Design the inner half of a toy robot's right thigh, which hangs on the hip, carries the knee and swings 12° each way. From the hip axis and the leg's mid-plane, where an outer half joins: the pelvis' face is 11.8 mm in; a knurled 4.5 mm steel hip pin must be fixed here, the underside of its head 1.35 mm from the mid-plane; the knee, 51 mm down, turns on a 7.7 mm post of the boot, whose ear begins 12.2 mm in. A rocker's 5.4 mm round end enters 8.5 mm below the hip and pushes with up to 60 N, a 3.6 mm thick link runs parallel to the thigh 14.5 mm behind it, hung at the end of a 6 mm sleeve from the pelvis, and a lead with a 5 mm plug comes out of the pelvis 7.4 mm forward of the hip axis and 1.6 mm above it. The outer half's screw posts, with 4.8 mm sockets, are 12 mm forward and 32 mm down, and 6 mm forward and 14 mm down; 200,000 a year.

The hip pin decides this half. Any sideways push on the leg tries to tilt it, so I seat it in an 8 mm boss about 10 mm long, tied to the shell by a rib. The bore is 0.015 mm under the pin's size over the last 3 mm at the hip face, and slightly drafted behind that; the knurl does the holding.

The shell is ABS, 1.8 mm thick, moulded in a two-plate mould that opens sideways. Beside the pelvis it is cut flat at 11.5 mm, which leaves 0.3 mm of clearance. The rocker's end gets a slot 5.55 mm wide, 0.15 mm more than the end, because play here becomes slack between the legs.

At the bottom a tongue 12 mm deep fills the boot's knee and turns on the post with 0.15 mm of play. A window at the back lets the sleeve move as the leg swings, and a 6 mm hole passes the plug. Two bosses fit the outer half's sockets.

CAD program (FreeCAD, mm):

```python
"""Right thigh inner. X runs backward, Y up, and Z from the leg's mid-plane in toward the pelvis. Heights count from the ground, so the hip axis is at X 0, Y 140."""

import math
import FreeCAD as App
import Part
from FreeCAD import Vector

WALL = 1.8
DRAFT = 1.5
CORE_DRAFT = 0.7
CLOSE_PLAY = 0.15  # on the diameter, at the pivots that keep the robot upright
KNURL_GRIP = 0.015  # how much a hole is under the size of a knurled shaft; the knurl carries the load
LAND = 3  # the parallel length of a bore that a steel pin fits; the rest has draft
REACH = 60  # further than any shell is deep
PILOT_D = 1.8
PILOT_DEPTH = 7.5
BOSS_D, TOWER_D, SPIGOT = 4.6, 7.4, 0.8
PLUG_WAY = 6  # every hole on the way of a lead lets its plug through
HIP = (0, 140)
KNEE = (0, 89)
LINK_T = 3.6
TONGUE = 12  # how far the thigh's tongue reaches
KNEE_EAR_D = 19
TONGUE_OUTLINE = [(-15, 96), (-15.2, 87, 12), (-12, 80, 6), (-1, 79.5, 6), (8.3, 83, 8), (8.3, 93, 6), (3, 101)]
THIGH_ROWS = [(92, -23.5, 6.5, 13.5, 18.5), (100, -24.5, 9, 13, 18), (115, -24, 14, 11, 17), (130, -19.8, 18.5, 8.5, 16), (140, -14.8, 18.8, 7, 15),
              (146, -10.5, 16, 6.2, 14.5), (150, -5, 7, 4.2, 14)]  # height, front, back, outer, inner
THIGH_SHAPE = [(0.02, 0.55, 0.2), (0.16, 0.98, 0.2), (0.5, 1.01, 0.4), (0.85, 0.98, 0.2), (0.98, 0.6, 0.2)]
HIP_HOLLOW, HIP_FACE = [(-30, 137), (-11, 124, 8), (11, 124, 8), (30, 135), (30, 160), (-30, 160)], 11.5
THIGH_PANEL = [(-15, 113, 1), (-6, 109.8, 2), (3.8, 111.8, 2), (8, 114.5, 1), (10, 129), (-13.5, 129)]
LINK_SLOT, LINK_WINDOW = (4.5, 85, 18, 107), (9.5, 131, 26, 156, 2)
THIGH_SCREWS = [(-12, 108), (-6, 126)]  # under the cover
HIP_PIN_D = 4.5
HIP_BOSS_D, HIP_BOSS_END = 8, 1.35
ROCKER_Z = 131.5
ROCKER_TIP_D = 5.4
HIP_WIRE_HOLE = (-7.4, 141.6)


def slope(degrees):
    return math.tan(math.radians(degrees))


def oblong(x0, y0, x1, y1, radius=0):
    return [(x0, y0, radius), (x1, y0, radius), (x1, y1, radius), (x0, y1, radius)]


def contour(outline, z=0, inset=0):
    """The outline as a wire at height z, each side moved in by inset."""
    points = [Vector(c[0], c[1], z) for c in outline]
    hand = math.copysign(1, sum(a.cross(b).z for a, b in zip(points, points[1:] + points[:1])))
    ways = [(b - a).normalize() for a, b in zip(points, points[1:] + points[:1])]
    turns = [math.atan2(ways[k - 1].cross(way).z, ways[k - 1].dot(way)) for k, way in enumerate(ways)]
    points = [p + (Vector(-way.y, way.x, 0) + way * math.tan(turn / 2)) * (hand * inset) for p, way, turn in zip(points, ways, turns)]
    sides = [(b - a).Length for a, b in zip(points, points[1:] + points[:1])]
    radii = [max(c[2] - inset * hand * math.copysign(1, turn), 0.25) if c[2:] and c[2] else 0 for c, turn in zip(outline, turns)]
    wants = [r * abs(math.tan(turn / 2)) for r, turn in zip(radii, turns)]
    shares = [min(1, 0.94 * side / (want + after + 1e-9)) for side, want, after in zip(sides, wants, wants[1:] + wants[:1])]
    backs = [want * min(shares[k - 1], shares[k]) for k, want in enumerate(wants)]
    edges = []
    for k, (p, way, back) in enumerate(zip(points, ways, backs)):
        after = (k + 1) % len(points)
        if back:
            middle = p + (way - ways[k - 1]).normalize() * (back * math.tan(abs(turns[k]) / 4))
            edges.append(Part.Arc(p - ways[k - 1] * back, middle, p + way * back).toShape())
        edges.append(Part.LineSegment(p + way * back, points[after] - way * backs[after]).toShape())
    return Part.Wire(edges)


def pad(outline, *levels):
    """A solid that rises through the levels (height, inset) of one outline."""
    return Part.makeLoft([contour(outline, z, inset) for z, inset in levels], True, True)


def prism(outline, z0, z1, draft=DRAFT, true_at=None, grow=0):
    """The outline from z0 to z1, narrowing upward by the draft (widening, if that is negative)."""
    true_at = z0 if true_at is None else true_at
    return pad(outline, *[(z, (z - true_at) * slope(draft) - grow) for z in (z0, z1)])


def turned(profile, at):
    """A solid of revolution through the profile (radius, height), closed along its axis."""
    base = Vector(at[0], at[1], 0)
    out = Vector(math.cos(math.radians(300)), math.sin(math.radians(300)), 0)
    corners = [(0, profile[0][1]), *profile, (0, profile[-1][1])]
    points = [base + out * r + Vector(0, 0, z) for r, z in corners]
    section = Part.Face(Part.makePolygon(points + points[:1]))
    return section.revolve(base, Vector(0, 0, 1), 360)


def peg(at, d, z0, z1, draft=CORE_DRAFT):
    """A round of diameter d at z0 that narrows upward by the draft."""
    return turned([(d / 2, z0), (d / 2 - (z1 - z0) * slope(draft), z1)], at)


def place_in(values, value):
    """How many of the rising values are not over the given one."""
    return sum(v <= value for v in values)


def blend(rows, count):
    """Rows at even steps on curves that pass through the given ones and never overshoot them."""
    steps = [math.hypot(b[0] - a[0], max(abs(v - u) for u, v in zip(a[1:], b[1:]))) for a, b in zip(rows, rows[1:])]
    rates = [[(v - u) / h for u, v in zip(a, b)] for a, b, h in zip(rows, rows[1:], steps)]
    leans = [rates[0], *([2 * p * q / (p + q) if p * q > 0 else 0 for p, q in zip(a, b)] for a, b in zip(rates, rates[1:])), rates[-1]]
    runs, out = [0], []
    for step in steps:
        runs.append(runs[-1] + step)
    for i in range(count):
        s = i * runs[-1] / (count - 1)
        k = min(place_in(runs, s) - 1, len(steps) - 1)
        t, h = (s - runs[k]) / steps[k], steps[k]
        out.append([(1 + 2 * t) * (1 - t) ** 2 * a + t * (1 - t) ** 2 * h * p + t * t * (3 - 2 * t) * b + t * t * (t - 1) * h * q
                    for a, b, p, q in zip(rows[k], rows[k + 1], leans[k], leans[k + 1])])
    return out


def sunk(rows, inset):
    """The rows of the surface that lies inset under the given one (over it, if negative)."""
    fine = blend(rows, 61)
    first, last, out = rows[0][0] + inset, rows[-1][0] - inset, []
    for a, row, b in zip(fine[:1] + fine, fine, fine[1:] + fine[-1:]):
        steep = [min(math.hypot(1, (b[i] - a[i]) / (b[0] - a[0])), 3) for i in (1, 2, 3)]
        out.append([row[0], row[1] + inset * steep[0], row[2] - inset * steep[1], row[3] - inset * steep[2]])
    kept = [row for row in out[::3] if first + 0.05 < row[0] < last - 0.05]
    for place in (first, last):
        k = min(max(place_in([row[0] for row in out], place), 1), len(out) - 1)
        share = min(max((place - out[k - 1][0]) / (out[k][0] - out[k - 1][0]), 0), 1)
        kept.append([place, *(u + (v - u) * share for u, v in zip(out[k - 1][1:], out[k][1:]))])
    return sorted(kept)


def limb(rows, shape, inset=0, below=1.0, count=12):
    """Half of a sculpted body, lofted through its rows along Y, with draft on its sides and ends. It reaches a little below the parting."""
    rows, wires = blend(sunk(rows, inset) if inset else rows, count), []
    below += 0.5 * inset + 0.3 * abs(inset)
    for k, (place, u0, u1, high) in enumerate(rows):
        def spot(share, z):
            u = u0 + (u1 - u0) * share + (1 - 2 * share) * z * slope(DRAFT)
            t = place + (1 - 2 * k / (count - 1)) * z * slope(DRAFT)
            return Vector(u, t, z)
        corners = [spot(0, -below), *(spot(share, high * rise) for share, rise, _ in shape), spot(1, -below)]
        poles = [corners[0]]
        for before, corner, after, (_, _, soft) in zip(corners, corners[1:], corners[2:], shape):
            poles += [corner] if soft >= 0.5 else [corner + (before - corner) * soft, corner, corner + (after - corner) * soft]
        poles.append(corners[-1])
        knots = [float(i) for i in range(len(poles) - 1)]
        mults = [3] + [1] * (len(knots) - 2) + [3]
        curve = Part.BSplineCurve()
        curve.buildFromPolesMultsKnots(poles, mults, knots, False, 2)
        wires.append(Part.Wire([curve.toShape(), Part.LineSegment(corners[-1], corners[0]).toShape()]))
    return Part.makeLoft(wires, True, False, False, 8)


def under_parting():
    return Part.makeBox(600, 700, 80, Vector(-300, -300, -80))


def bore(at, d, z, depth):
    """A drafted hole with a lead-in that goes up from height z."""
    return turned([(d / 2 + 0.35, z - 0.1), (d / 2, z + 0.25), (d / 2 - depth * slope(0.55), z + depth)], at)


def boss(at, z, depth=PILOT_DEPTH):
    """A screw boss that hangs from a shell down to height z, with its pilot hole; left standing in the inside."""
    return peg(at, BOSS_D, z, REACH, -0.55).cut(bore(at, PILOT_D, z, depth))


def rib(x0, y0, x1, y1, z):
    """A rib that hangs from a shell down to height z; left standing in the inside."""
    return prism(oblong(x0, y0, x1, y1), z, REACH / 2 + 3, -0.55)


def thigh_skin(inset=0):
    rows = [(*row[:3], row[4]) for row in THIGH_ROWS]
    return limb(rows, THIGH_SHAPE, inset, count=16)


knee_post = TOWER_D + 2 * (TONGUE - WALL + SPIGOT) * slope(CORE_DRAFT)
rocker_slot = oblong(HIP[0] - (ROCKER_TIP_D + CLOSE_PLAY) / 2, ROCKER_Z - 2.7, HIP[0] + (ROCKER_TIP_D + CLOSE_PLAY) / 2, ROCKER_Z + 2.7, 0.5)

outside = thigh_skin()
outside = outside.fuse(prism(THIGH_PANEL, 8, 24, CORE_DRAFT, 12).common(thigh_skin(-0.8)))
outside = outside.cut(peg(KNEE, KNEE_EAR_D + 1.2, TONGUE - 0.5, REACH, -DRAFT))
outside = outside.fuse(pad(TONGUE_OUTLINE, (-0.7, 0), (TONGUE - 1, 0.3), (TONGUE, 1)))
outside = outside.cut(peg(KNEE, knee_post + CLOSE_PLAY, TONGUE - WALL - 0.3, REACH, -CORE_DRAFT))
outside = outside.cut(prism(HIP_HOLLOW, HIP_FACE, 22, -20))
outside = outside.cut(prism(oblong(*LINK_WINDOW), -3, 22, -DRAFT))
outside = outside.cut(peg(HIP_WIRE_HOLE, PLUG_WAY, HIP_FACE - WALL - 3, 22, -CORE_DRAFT))
outside = outside.cut(prism(rocker_slot, HIP_FACE - WALL - 1.3, 22, -0.55, HIP_FACE - 1))

inside = thigh_skin(WALL)
inside = inside.cut(peg(KNEE, KNEE_EAR_D + 1.2 + 2 * WALL, TONGUE - WALL - 0.5, REACH, -DRAFT))
inside = inside.fuse(pad(TONGUE_OUTLINE, (-1.5, WALL), (TONGUE - WALL, WALL + 0.4)))
inside = inside.fuse(under_parting())
inside = inside.fuse(prism(oblong(*LINK_SLOT), -1, LINK_T / 2 + 0.3))
inside = inside.fuse(prism(oblong(-10, 76, -5.5, 85), -1, 1.6))
inside = inside.cut(prism(HIP_HOLLOW, HIP_FACE - WALL, 22, -20, grow=WALL - 0.5))
for at in THIGH_SCREWS:
    inside = inside.cut(boss(at, 0))
inside = inside.cut(peg(HIP, HIP_BOSS_D, HIP_BOSS_END, REACH, -CORE_DRAFT))
inside = inside.cut(prism(rocker_slot, HIP_FACE - WALL - 1, 22, -CORE_DRAFT, grow=2))
inside = inside.cut(rib(HIP[0] - 0.7, HIP[1], HIP[0] + 0.7, THIGH_ROWS[-1][0], HIP_BOSS_END + 1))

# The hip pin is pressed into the inner half.
r = (HIP_PIN_D - KNURL_GRIP) / 2
inside = inside.fuse(turned([(r + 0.4, HIP_BOSS_END - 0.05), (r + 0.06, HIP_BOSS_END + 0.3), (r, HIP_FACE - LAND), (r, HIP_FACE + 0.05)], HIP))

result = outside.cut(inside).removeSplitter()
Part.show(result)
```
